300,000 small planet gears a year, six per window robot, for the last reduction stage of its tracks.

Each runs between a 15-tooth acetal sun and a fixed 45-tooth ring in glass-filled PA6. Both are module 0.5 with a 20 degree pressure angle. The planet turns on an acetal peg, 3 mm at its root, 7.5 mm from the sun's axis. Measured from the carrier's face, the peg is 4.35 mm long and a flat cover plate lies at 4.6 mm; the gear must turn freely between the two.

At the motor's current limit the stage gives 0.53 N m, which puts 24 N on each peg and 12 N on each mesh. The planet turns at about 130 rpm on its peg, in PTFE grease. It has to run quietly, and either way up if possible.

Sun and ring leave room for exactly 15 teeth: (45 - 15) / 2. What remains open is the material, the width and the running fits.

PA6 gives a different plastic from the acetal sun and peg, which suits a lightly greased pair. The gear is 4.15 mm wide, as much as the gap allows with some end play. At 12 N, a tooth bends to 12 / (4.15 x 0.5 x 0.29) = 20 MPa, which PA6 carries.

The bore is 3.2 mm, 0.2 mm over the peg, with a lead-in on one face. Teeth are thinned by 0.06 mm for backlash.

It is moulded from three pin gates spaced evenly round the bore, so that it fills evenly and stays round. Each gate sits in a dimple 0.12 mm deep, which keeps its stub below the face that rubs on the plate. Straight teeth let it work either way up.

CAD program (CadQuery, mm):

```python
"""Planet, on its peg's axis. z counts from the middle of the drive wheel: the carrier's face is at 12.3, the cover plate at 16.9."""

from math import acos, cos, degrees, pi, radians, sin, tan
import cadquery as cq

PIN_RUN = 3.25
LEAD_IN = 0.3
GATE_DIMPLE = (1.2, 0.12)  # keeps the stub of a pin gate below a face that runs
MODULE, PRESSURE_ANGLE, BACKLASH = 0.5, 20.0, 0.06
PLANET_TEETH = 15
PLANET_Z = (12.5, 16.65)
PLANET_GATE_R = 2.35


def polar(radius, angle):
    return radius * cos(radians(angle)), radius * sin(radians(angle))


def gear(teeth, z0, backlash=BACKLASH):
    """Involute outline at z0 with a tooth on +x."""
    pitch = MODULE * teeth / 2
    base, tip, root = pitch * cos(radians(PRESSURE_ANGLE)), pitch + MODULE, pitch - 1.25 * MODULE

    def half_tooth(radius):
        involute = lambda angle: tan(angle) - angle
        return degrees((pi * MODULE / 2 - backlash) / (2 * pitch) + involute(radians(PRESSURE_ANGLE)) - involute(acos(min(1, base / radius))))

    start, step = max(base, root), 360 / teeth
    outline = cq.Workplane("XY", origin=(0, 0, z0)).moveTo(*polar(root, -half_tooth(root)))
    for k in range(teeth):
        rising, falling = [
            [polar(r, k * step + side * half_tooth(r)) for r in (root, start, (start + tip) / 2, tip)]
            for side in (-1, 1)
        ]
        if k > 0:
            outline = outline.lineTo(*rising[0])
        if start > root:
            outline = outline.lineTo(*rising[1])
        outline = outline.threePointArc(rising[2], rising[3]).lineTo(*falling[3]).threePointArc(falling[2], falling[1])
        if start > root:
            outline = outline.lineTo(*falling[0])
    return outline.close()


def gate_ring(radius):
    """Three pin gates round an axis."""
    return [polar(radius, angle) for angle in (0, 120, 240)]


planet = (
    gear(PLANET_TEETH, PLANET_Z[0])
    .extrude(PLANET_Z[1] - PLANET_Z[0])
    .faces(">Z")
    .workplane(origin=(0, 0, 0))
    .hole(PIN_RUN - 0.05)
)

# lead-in at the bore's lower mouth
planet = (
    planet.faces("<Z")
    .edges(cq.selectors.NearestToPointSelector((0, 0, PLANET_Z[0])))
    .chamfer(LEAD_IN)
)

planet = (
    planet.faces(">Z")
    .workplane(origin=(0, 0, 0))
    .pushPoints(gate_ring(PLANET_GATE_R))
    .circle(GATE_DIMPLE[0] / 2)
    .cutBlind(-GATE_DIMPLE[1])
)

result = planet
```
